Rear shield of an 80 mm servo motor; 10,000 a year. Distances run back from its joint with the stator housing, angles anticlockwise from the lead side, seen from behind.
- Stator housing: bore 72 H6; potting 6.5 mm inside it. Four M4 tie screws at ±35, ±19, heads seated at 24.5.
- Brake: 62 mm across, back face at 27, with three M4 threads on a 55 mm circle at 60°, 180°, 300°. In line with them, three ears at its front reach radius 32.3, from 4.3 to 1.4 mm inside the stator housing. Holds 3.2 N m.
- Bearing 32 × 10 at 27.5, floating; springs 2 mm high behind it push with 100 N. Radial load 58 N.
- Resolver: 37 mm rim, 3 thick, front at 41.5; clamp ring with three M3 on a 46 mm circle.
- Sockets and wires pass rearward at 0°, 120°, 240°, between radii 23 and 31.5, up to 16.5 wide.
- Lead cover on a flat 39.2 from the axis: two M3 at 13.5, ±11.5 across; wires enter between them.
- Rear cap: 69 mm bore, sealed; three M3 on a 58 mm circle at 84°, 204°, 324°.
- An earth point.
- Section within 90 mm square.

This piece locates brake, bearing and resolver on one axis and lets wires through on three sides. So much shape at this volume calls for die casting, in A380. Slides form the side port and pockets, and the seats are turned afterwards.

A spigot 71.99 mm across and 5 long centres it in the stator housing, clear of the potting. The rear wall is 6.5 mm thick and takes the brake's screws from behind, so the brake can be tested before it goes in. Three windows 19 mm wide open toward the brake and lead the sockets in.

The bearing bore is 0.01 mm over size, so the outer ring can float. A 2 mm web behind it supports the springs on one side and the resolver on the other. The resolver's recess is 2.6 mm deep, so its 3 mm rim stands 0.4 proud for the clamp.

On the lead side a block 70 mm high gives the cover its flat. The cover's M3 holes are blind, as they lie outside the seal. The earth thread is in the rear wall.

The part in FreeCAD (millimetres):

```python
"""Brake housing."""

import math
import FreeCAD as App
import Part
from FreeCAD import Vector

FRAME = 80
PAD_W = 48  # the four flat pads that stand out of the round body
PAD_R = 2
VALLEY_R = 1
TIE_X, TIE_Y = 35, 19
TIE_HOLE = 4.5
LEAD_IN = 0.5
SPIGOT_PLAY = 0.01  # the two shields' spigots centre the rotor in the stator: they are drawn at the middle of h6
FINE_BREAK = 0.2
GROOVE_W = 2.1
GROOVE_DEEP = 1.2
M3 = 3
M3_CORE = 2.5
M4_HOLE = 4.5
POINT = 140  # drill point
FLANGE_T = 3
HOUSING_L = 78
JOINT_Z = FLANGE_T + HOUSING_L
STATOR_D = 72
JOURNAL_FIT = 0.01
REAR_BEARING = (12, 18.4, 32, 10)  # 6201
CASE_L, CASE_FLANGE_T, CASE_DRAFT = 29, 3, 1
RIDGE_W = 33
BLOCK_H, BLOCK_L = 70, 26.5
RECESS_IN, RECESS_OUT, RECESS_FLOOR, RECESS_L, RECESS_R, SLIDE_DRAFT = 15.6, 33.5, 32.3, 14, 2, 3
HOOD_SEAT, HOOD_SEAT_L = 39.2, 22.5
CORING_Y, CORING_W, CORING_L, CORING_X = 27, 4.5, 19, 27
PORT_W, PORT_L, PORT_Z, PORT_X = 13.5, 12, 12, 30
CASE_SPIGOT_L, CASE_GROOVE_Z = 5, -3.4
ROOM_D, ROOM_DRAFT, ROOM_Z, WALL_Z, BACK_Z = 66, 1.4, 24, 27, 33.5
CAP_BORE, CAP_PLAY, CAP_GROOVE_Z = 69, 0.3, 30
NECK_D, NECK_BORE, NECK_WALL, NECK_DRAFT = 43.5, 25, 2, 1.5
TIE_SINK_D, TIE_SINK = 7.5, 4.5
MOTOR_TURN, SENSOR_TURN = 120, 240
WAYS = (0, MOTOR_TURN, SENSOR_TURN)  # for the wires from the hood, the winding and the thermistors: each a flat on the brake and a window in the back wall
WAY_X, WAY_R, WAY_W = 22.2, 32.2, 19
EARTH_R = 28
EARTH_TURN = 26.5
WAVES = 2
WAVE_T = 0.4
WAVE_H = 1.6
REAR_BEARING_Z = JOINT_Z + WALL_Z + 0.5
WAVE_Z = REAR_BEARING_Z + REAR_BEARING[3]
WAVE_SEAT = WAVE_Z + WAVE_H + (WAVES - 1) * WAVE_T
BRAKE_D = 62
BRAKE_PCD = 55
SPACER_TURN = 60
RESOLVER_D = 37
RESOLVER_RIM = 3
CLAMP_PCD = 46
CLAMP_TURN = 40
CLAMP_NIP = 0.4  # the rim stands proud, and the ring springs on it with 135 N, at 540 N/mm2
CLAMP_TAP = 6
CLAMP_DRILL = 7.5
LUG_D = 7.5
RESOLVER_Z = WAVE_SEAT + NECK_WALL
CLAMP_Z = RESOLVER_Z + RESOLVER_RIM - CLAMP_NIP
CAP_PCD = 58
CAP_TURN = 84
HOOD_Z = 82.5
HOOD_SCREW_X = 12
HOOD_SCREW_Y = 11.5
HOOD_TAP, HOOD_DRILL = 6, 6.8
TIES = [(sx * TIE_X, sy * TIE_Y) for sx, sy in ((1, 1), (-1, 1), (-1, -1), (1, -1))]


def tan(degrees):
    return math.tan(math.radians(degrees))


def polar(r, degrees):
    return r * math.cos(math.radians(degrees)), r * math.sin(math.radians(degrees))


def angle_of(x, y):
    return math.degrees(math.atan2(y, x))


def circle_of(d, count=3, start=0):
    """Evenly spaced points on a pitch circle."""
    return [polar(d / 2, start + 360 * k / count) for k in range(count)]


def section(*points):
    """A half section revolved about z, from (diameter, z) corners."""
    corners = [Vector(d / 2, 0, z) for d, z in points]
    half = Part.Face(Part.makePolygon(corners + corners[:1]))
    return half.revolve(Vector(0, 0, 0), Vector(0, 0, 1), 360)


def groove(d, z, play=0):
    """Corners of an O-ring groove that starts at z on an outside diameter. Its edges are broken, and it is shallower where the bore has play."""
    root, lip, end = d + play - 2 * GROOVE_DEEP, d - 2 * FINE_BREAK, z + GROOVE_W
    return [(d, z - FINE_BREAK), (lip, z), (root, z), (root, end), (lip, end), (d, end + FINE_BREAK)]


def tapped(d, core, thread, drilled):
    """A blind tapped hole that runs down from z = 0."""
    return section((0, 0), (d, 0), (d, -thread), (core, -thread), (core, -drilled), (0, -drilled - core / 2 / tan(POINT / 2)))


def face_on(part, axis, at):
    """The largest face of a part that lies on a plane across an axis."""
    faces = [f for f in part.Faces if isinstance(f.Surface, Part.Plane)
             and abs(abs(f.Surface.Axis.dot(axis)) - 1) < 1e-6 and abs(f.CenterOfMass.dot(axis) - at) < 1e-4]
    return max(faces, key=lambda f: f.Area)


def outline_wire(outline, z, inset):
    """A closed wire of arcs joined by tangent lines. Each arc is (x, y, radius, start, end), with the angles of its outward normal; a hollow arc has a negative radius."""
    arcs = []
    for x, y, r, start, end in outline:
        points = []
        for a in (start, (start + end) / 2, end):
            dx, dy = polar(r - inset, a)
            points.append(Vector(x + dx, y + dy, z))
        arcs.append(points)
    edges = []
    for k, points in enumerate(arcs):
        last = arcs[k - 1][2]
        if (points[0] - last).Length > 1e-6:
            edges.append(Part.LineSegment(last, points[0]).toShape())
        edges.append(Part.Arc(*points).toShape())
    return Part.Wire(edges)


def drafted(outline, length, angle, start=0):
    """A prism from start to length whose walls lean in from its outline at z = 0."""
    wires = [outline_wire(outline, z, z * tan(angle)) for z in (start, length)]
    return Part.makeLoft(wires, True, True)


def eared(d, ear_d, ear_pcd, turn, blend):
    """A circle with three round-ended ears."""
    y = ear_d / 2 + blend
    x = math.sqrt((d / 2 + blend) ** 2 - y ** 2)
    r, a = math.hypot(x, y), angle_of(x, y)
    outline = []
    for k in range(3):
        t = turn + 120 * k
        outline += [(*polar(r, t - a), -blend, t - a, t - 90),
                    (*polar(ear_pcd / 2, t), ear_d / 2, t - 90, t + 90),
                    (*polar(r, t + a), -blend, t + 90, t + a),
                    (0, 0, d / 2, t + a, t + 120 - a)]
    return outline


def case_quarter(top_w, side_h):
    """A quarter of the outline, from the flat at the side over the round body to the ridge."""
    flat, reach = FRAME / 2 - PAD_R, FRAME / 2 + VALLEY_R
    side = (flat, side_h / 2 - PAD_R, PAD_R, 0, 90)
    ridge = (top_w / 2 - PAD_R, flat, PAD_R, 0, 90)
    x, y = top_w / 2 + VALLEY_R, side_h / 2 + VALLEY_R
    if math.hypot(top_w / 2, side_h / 2) > FRAME / 2:  # the flats meet outside the round body
        return [side, (x, y, -VALLEY_R, 90, 0), ridge]
    side_x, ridge_y = math.sqrt(reach ** 2 - y ** 2), math.sqrt(reach ** 2 - x ** 2)
    a, b = angle_of(side_x, y), angle_of(x, ridge_y)
    return [side, (side_x, y, -VALLEY_R, 90, a), (0, 0, FRAME / 2, a, b), (x, ridge_y, -VALLEY_R, b, 0), ridge]


def case_outline(top_w, block):
    """The brake housing's outline at its seat; the block widens the side that carries the hood."""
    upper = case_quarter(top_w, BLOCK_H if block else PAD_W)
    upper += [(-x, y, r, 180 - end, 180 - start) for x, y, r, start, end in reversed(case_quarter(top_w, PAD_W))]
    return upper + [(x, -y, r, -end, -start) for x, y, r, start, end in reversed(upper)]


def slide_pocket(origin, x_dir, z_dir, length, width, depth):
    """What a slide forms: a pocket that opens out from its floor at the origin."""
    x, y = length / 2 - RECESS_R, width / 2 - RECESS_R
    floor_outline = [(x, y, RECESS_R, 0, 90), (-x, y, RECESS_R, 90, 180), (-x, -y, RECESS_R, 180, 270), (x, -y, RECESS_R, 270, 360)]
    pocket = drafted(floor_outline, depth, -SLIDE_DRAFT)
    pocket = pocket.makeFillet(RECESS_R / 2, [e for e in pocket.Edges if abs(e.CenterOfMass.z) < 1e-4])
    turn = App.Rotation(x_dir, z_dir.cross(x_dir), z_dir, "ZXY")
    return pocket.transformed(App.Placement(origin, turn).toMatrix())


def case_recesses(side):
    """The two recesses beside the upper (1) or lower (-1) ridge."""
    x, z = (RECESS_IN + RECESS_OUT) / 2, CASE_FLANGE_T + RECESS_L / 2
    return [slide_pocket(Vector(sx * x, side * RECESS_FLOOR, z), Vector(1, 0, 0), Vector(0, side, 0), RECESS_OUT - RECESS_IN, RECESS_L, FRAME / 4) for sx in (1, -1)]


def case_side_pockets():
    """The wires' port, and a coring pocket above and below it."""
    along, out = Vector(0, 0, 1), Vector(1, 0, 0)
    port = slide_pocket(Vector(PORT_X, 0, PORT_Z), along, out, PORT_L, PORT_W, FRAME / 2)
    return [port] + [slide_pocket(Vector(CORING_X, y, BLOCK_L / 2), along, out, CORING_L, CORING_W, FRAME / 2) for y in (CORING_Y, -CORING_Y)]


def case_windows():
    """The three windows in the back wall; they open out toward the brake, and lead its sockets in."""
    x, y = WAY_X + RECESS_R, WAY_W / 2 - RECESS_R
    outer_x = math.sqrt((WAY_R - RECESS_R) ** 2 - y ** 2)
    a = angle_of(outer_x, y)
    mouth = [(0, 0, WAY_R, -a, a), (outer_x, y, RECESS_R, a, 90), (x, y, RECESS_R, 90, 180),
             (x, -y, RECESS_R, 180, 270), (outer_x, -y, RECESS_R, 270, 360 - a)]
    window = drafted(mouth, BACK_Z - ROOM_Z, SLIDE_DRAFT).translated(Vector(0, 0, ROOM_Z))
    return [window.rotated(Vector(0, 0, 0), Vector(0, 0, 1), turn) for turn in WAYS]


def case_body():
    """The brake housing's cast outside."""
    return [drafted(case_outline(PAD_W, True), CASE_FLANGE_T, CASE_DRAFT),
            drafted(case_outline(RIDGE_W, True), BLOCK_L, CASE_DRAFT, CASE_FLANGE_T),
            drafted(case_outline(RIDGE_W, False), CASE_L, CASE_DRAFT, BLOCK_L)]


def neck_outline():
    return eared(NECK_D, LUG_D, CLAMP_PCD, CLAMP_TURN, VALLEY_R)


def brake_posts():
    """Where the brake's screws pass through the back wall."""
    return circle_of(BRAKE_PCD, 3, SPACER_TURN)


front, back, bore, c = STATOR_D - SPIGOT_PLAY, CAP_BORE - CAP_PLAY, REAR_BEARING[2] + JOURNAL_FIT, LEAD_IN
floor, seat, top = WAVE_SEAT - JOINT_Z, RESOLVER_Z - JOINT_Z, CLAMP_Z - JOINT_Z
room_end = ROOM_D - 2 * (CASE_SPIGOT_L + ROOM_Z) * tan(ROOM_DRAFT)

body = case_body()
spigot = section((0, -CASE_SPIGOT_L), (front - 2 * c, -CASE_SPIGOT_L), (front, c - CASE_SPIGOT_L), *groove(front, CASE_GROOVE_Z), (front, 0), (0, 0))
cap_spigot = section((0, CASE_L), (back, CASE_L), *groove(back, CAP_GROOVE_Z, CAP_PLAY), (back, BACK_Z - c), (back - 2 * c, BACK_Z), (0, BACK_Z))
neck = drafted(neck_outline(), top - BACK_Z, NECK_DRAFT).translated(Vector(0, 0, BACK_Z))
case = body[0].multiFuse(body[1:] + [spigot, cap_spigot, neck]).removeSplitter()

# brake room, brake seat, bearing seat, shoulder and resolver seat
case = case.cut(section((0, -CASE_SPIGOT_L), (ROOM_D, -CASE_SPIGOT_L), (room_end, ROOM_Z), (BRAKE_D + 2 * c, ROOM_Z), (BRAKE_D, ROOM_Z + c), (BRAKE_D, WALL_Z),
                        (bore + 2 * c, WALL_Z), (bore, WALL_Z + c), (bore, floor), (NECK_BORE, floor), (NECK_BORE, seat), (RESOLVER_D, seat), (RESOLVER_D, top - c / 2),
                        (RESOLVER_D + c, top), (0, top)))
for pocket in [*case_recesses(1), *case_recesses(-1), *case_side_pockets(), *case_windows()]:
    case = case.cut(pocket)
# the gasket's seat
case = case.cut(Part.makeBox(FRAME / 2, FRAME, 2 * HOOD_SEAT_L, Vector(HOOD_SEAT, -FRAME / 2, -HOOD_SEAT_L)))

# cut edges that a hand or a wire meets: round both seat faces, and the port's mouth in the gasket's seat; the coring pockets' mouths run past that seat, and are left to deburring
for z in (0, CASE_L):
    case = case.makeChamfer(FINE_BREAK, face_on(case, Vector(0, 0, 1), z).OuterWire.Edges)
hood_face = face_on(case, Vector(1, 0, 0), HOOD_SEAT)
rim = hood_face.OuterWire
case = case.makeChamfer(FINE_BREAK, [edge for mouth in hood_face.Wires if not mouth.isSame(rim) for edge in mouth.Edges])

holes = []
tie_hole = section((0, 0), (TIE_SINK_D + 2 * FINE_BREAK, 0), (TIE_SINK_D, -FINE_BREAK), (TIE_SINK_D, -TIE_SINK), (TIE_HOLE, -TIE_SINK), (TIE_HOLE, -CASE_L), (0, -CASE_L))
for x, y in TIES:
    holes.append(tie_hole.translated(Vector(x, y, CASE_L)))
# through the back wall
for x, y in circle_of(CAP_PCD, 3, CAP_TURN) + [polar(EARTH_R, EARTH_TURN)]:
    holes.append(Part.makeCylinder(M3 / 2, BACK_Z - ROOM_Z, Vector(x, y, ROOM_Z)))
for x, y in brake_posts():
    holes.append(Part.makeCylinder(M4_HOLE / 2, BACK_Z - ROOM_Z, Vector(x, y, ROOM_Z)))
for x, y in circle_of(CLAMP_PCD, 3, CLAMP_TURN):
    holes.append(tapped(M3, M3_CORE, CLAMP_TAP, CLAMP_DRILL).translated(Vector(x, y, top)))
for y in (HOOD_SCREW_Y, -HOOD_SCREW_Y):  # blind: they lie outside the seal
    place = App.Placement(Vector(HOOD_SEAT, y, HOOD_Z + HOOD_SCREW_X - JOINT_Z), App.Rotation(Vector(0, 1, 0), 90))
    holes.append(tapped(M3, M3_CORE, HOOD_TAP, HOOD_DRILL).transformed(place.toMatrix()))
for hole in holes:
    case = case.cut(hole)

result = case
Part.show(result)
```
